A coil spring pulls the crusher's jaw back by way of a 48 mm rod that runs through its middle. I'd like you to design the piece between the spring's outer end and the nut on the rod.

The spring is 250 mm outside, of 40 mm wire, and pushes with 47 kN, varying by up to 6 kN at every stroke, 220 times a minute. It has to stay centred on the rod. The nut bears on a ball thrust bearing, 50 x 78 x 22 mm, so that it can be turned under load without winding up the spring; your piece carries that bearing. When the gap is changed, the spring is slackened until it is free, and must then find its place again. Dust and rain reach it. Twenty-four a year.

The piece is a flange with a spigot. The flange is 250 mm across, like the spring, and 20 mm thick at its rim. At 53 kN the shear round the spigot is 53,000 / (π x 164 x 20) = 5 MPa, so plain S355 is ample.

The spring's bore is 170 mm. A spigot of 164 centres it with 3 mm of play all round. It reaches 50 mm into the coil, and its last 20 mm taper, so a slack spring slides back on by itself. The bore of 49 mm guides the piece on the rod with half a millimetre round it.

On the nut's side a recess 79 mm wide and 15 mm deep holds the thrust bearing. The bearing stands 7 mm out, so the nut touches only its washer. Everything is round, so the piece is turned from sawn bar in two chuckings, then painted.

CAD program (CadQuery, mm):

```python
"""Spring guide."""

import cadquery as cq

ROD_D = 48
SPRING_D = 250
SPRING_WIRE = 40
SPRING_GUIDE_T = 15

bore, spigot, rim = ROD_D / 2 + 0.5, SPRING_D / 2 - SPRING_WIRE - 3, SPRING_D / 2

# the recess takes a thrust bearing 51210
guide = (
    cq.Workplane("XZ")
    .moveTo(bore, -48)
    .lineTo(bore + 2, -50)
    .lineTo(spigot - 8, -50)
    .lineTo(spigot, -30)
    .lineTo(spigot, -2)
    .tangentArcPoint((spigot + 2, 0), relative=False)
    .lineTo(rim - 1, 0)
    .lineTo(rim, 1)
    .lineTo(rim, 19)
    .lineTo(rim - 1, 20)
    .lineTo(60, 30)
    .lineTo(40.5, 30)
    .lineTo(39.5, 29)
    .lineTo(39.5, SPRING_GUIDE_T)
    .lineTo(bore, SPRING_GUIDE_T)
    .close()
    .revolve(360, (0, 0, 0), (0, 1, 0))
)

result = guide
```
